- Job: carry one side of a spraying drone's plastic tank on a single rubber buffer, and spread the load so that the tank wall isn't dented.
- Datum: the buffer's axis, at the tank's flat floor; x runs outward.
- Buffer: 50 mm across. Its M10 stud stands 15 mm up and enters a 12 mm deep thread in the tank's floor.
- Tank: the floor ends at x = 36 mm, where a flank rises, leaning 23° outward from upright. The corner radius is 25 mm; it is cut off obliquely from 43 mm forward of the buffer.
- Two round tank ports, 40 mm across and 10 mm deep, hang from the floor at x = -14 mm, 62 mm to either side of the buffer.
- Load: 1.85 kN down in a hard landing.
- The same piece must serve left and right.
- Wet with farm chemicals and hosed daily.
- 200 a year.

The load comes in at one 50 mm buffer and must reach a long strip of tank. A flat 4 mm plate, 208 mm long, would bend about 1.3 mm at its ends and leave the load in the middle. So the section gets a 16 mm rib under its inner edge and a 28 mm lip that follows the flank. As a beam it then sees about 21 MPa at the buffer's edge.

The section is constant, so it is an extruded 6061 profile, sawn, drilled, tumbled and powder-coated. The inside corner has the tank's own 25 mm radius.

A 4 mm web leaves 11 mm of stud in the 12 mm thread, so the stud doesn't bottom. The ports pass through two 42 mm holes with 1 mm all round. The holes lie evenly about the buffer, so the piece turned half round fits the other side. At the front, part of the lip stands free, the price of one shape.

CAD program (CadQuery, mm):

```python
"""Tank cradle. z = 0 is the web's underside, on the buffer; the tank's floor, the brief's datum, lies at z = 4."""

import math
import cadquery as cq

BEARER_X = 178
CRADLE_L, CRADLE_T, CRADLE_IN, CRADLE_RIB, CRADLE_LIP, CRADLE_HOLE = 208, 4, 50, 16, 28, 42  # a cradle on each buffer leads the tank's weight in at its flank
TANK_FLOOR = 479
TANK_ROUND = 25
TANK_FACES = {"front": (-90, 1, (0, -430, 840)), "cheek": (-35, 1, (310, -160, 840)), "side": (0, 1, (310, 0, 840)),
              "flank": (0, 23, (308, 0, 700)), "chin": (-90, 74, (0, -425, 560)), "jaw": (-35, 55, (116, -425, 560)),
              "hip": (26, 1, (310, 40, 840)), "back": (90, 1, (0, 340, 840)), "heel": (90, 62, (0, 340, 620))}
OUTLET_X = 164
PORT_SPREAD = 62


def sin(a):
    return math.sin(math.radians(a))


def cos(a):
    return math.cos(math.radians(a))


def tan(a):
    return math.tan(math.radians(a))


def cradle_body():
    """A web on the buffer, a rib under its inner edge, and a lip that follows the tank's flank; x runs outward from the buffer."""
    _, lean, (x, _, z) = TANK_FACES["flank"]
    inner = (x - (z - TANK_FLOOR) * tan(lean) - BEARER_X, CRADLE_T)
    outer = (inner[0] + CRADLE_T * tan((90 - lean) / 2), 0)
    tip = (inner[0] + CRADLE_LIP * sin(lean), inner[1] + CRADLE_LIP * cos(lean))
    rib = (CRADLE_T - CRADLE_IN, 0)
    body = (
        cq.Workplane("XZ")
        .polyline([(-CRADLE_IN, CRADLE_T), (-CRADLE_IN, -CRADLE_RIB), (rib[0], -CRADLE_RIB), rib, outer,
                   (tip[0] + CRADLE_T * cos(lean), tip[1] - CRADLE_T * sin(lean)), tip, inner])
        .close()
        .extrude(CRADLE_L / 2, both=True)
    )
    for (cx, cz), radius in ((inner, TANK_ROUND), (outer, TANK_ROUND + CRADLE_T), (rib, 3), (tip, 2), ((-CRADLE_IN, CRADLE_T), 2)):
        body = body.edges("|Y").edges(cq.selectors.NearestToPointSelector((cx, 0, cz))).fillet(radius)
    return body


CRADLE_HOLES = [([(0, 0)], 10.5), ([(OUTLET_X - BEARER_X, side * PORT_SPREAD) for side in (-1, 1)], CRADLE_HOLE)]

result = cradle_body()
for spots, d in CRADLE_HOLES:
    result = result.cut(cq.Workplane("XY").pushPoints(spots).circle(d / 2).extrude(CRADLE_T))
```
